At each end of a motor's rotor core we need something that keeps the stacked sheets together, stops the magnets from creeping out endways, and gives metal to remove when the rotor is balanced.

Datum is the core's end face. The shaft tube there is 52.08 mm in diameter; at the front its collar begins 6 mm from the datum. The core is 106 mm across, and its magnets fill radius 53 to 56.2. Eight 14 mm holes on a 78 mm circle run through the core and open at its end face. The whole rotor later passes through a 115 mm stator bore. It weighs about 19 kg and turns at 3,000 rpm. Two go into each motor, 6,000 a year.

The ring is shrunk on with 0.08 mm, so friction holds the stack and no thread or nut is needed. Its hub is 64 mm across and fills the 6 mm up to the tube's collar, which gives the grip its length.

Outside the hub a 3.5 mm web is enough, and it keeps inertia down. It reaches 109 mm, so it overlaps the magnets' ends by 1.5 and stays 3 clear of the stator bore all round.

The web is also the balancing stock. It must not be drilled through: the core's holes behind it reach out to 46 mm radius, and chips that fell in would spoil the balance or get out into the air gap. A flat-bottomed 10 mm hole, milled 3 mm deep at 45 mm radius, leaves a floor of 0.5 and removes 1.85 g, or 83 g mm. Grade G2.5 at 3,000 rpm allows about 8 µm × 19 kg = 150 g mm for the whole rotor, so a few holes correct a usual error.

All surfaces are round, so it is turned from thick-walled C45 tube, parted off and faced. Chamfers of 0.6 in the bore lead it onto the tube.

The part in build123d (millimetres):

```python
"""Balance ring. Holds the stack together, stops the magnets' ends, and is drilled when the rotor is balanced."""

from build123d import *

CORE_BORE = 52
BALANCE_D, BALANCE_HUB_D, BALANCE_T, BALANCE_WEB = 109, 64, 6, 3.5


def outline(points, plane=Plane.XY):
    """A polygon; a third number rounds that corner."""
    with BuildSketch(plane) as s:
        Polygon(*[p[:2] for p in points], align=None)
        for x, y, r in (p for p in points if len(p) > 2 and p[2]):
            fillet(s.vertices().sort_by_distance((x, y, 0))[0], r)
    return s.sketch


def contour(points):
    return outline(points, Plane.XZ)


BALANCE_OUTSIDE = [(BALANCE_HUB_D / 2 - 0.5, BALANCE_T), (BALANCE_HUB_D / 2, BALANCE_T - 0.5), (BALANCE_HUB_D / 2, BALANCE_WEB),
                   (BALANCE_D / 2 - 0.5, BALANCE_WEB), (BALANCE_D / 2, BALANCE_WEB - 0.5), (BALANCE_D / 2, 0)]
BALANCE_INSIDE = [(CORE_BORE / 2 + 0.6, BALANCE_T), (CORE_BORE / 2, BALANCE_T - 0.6), (CORE_BORE / 2, 0.6), (CORE_BORE / 2 + 0.6, 0)]

with BuildPart() as ring:
    revolve(contour(BALANCE_OUTSIDE + BALANCE_INSIDE[::-1]), Axis.Z)

result = ring.part
```
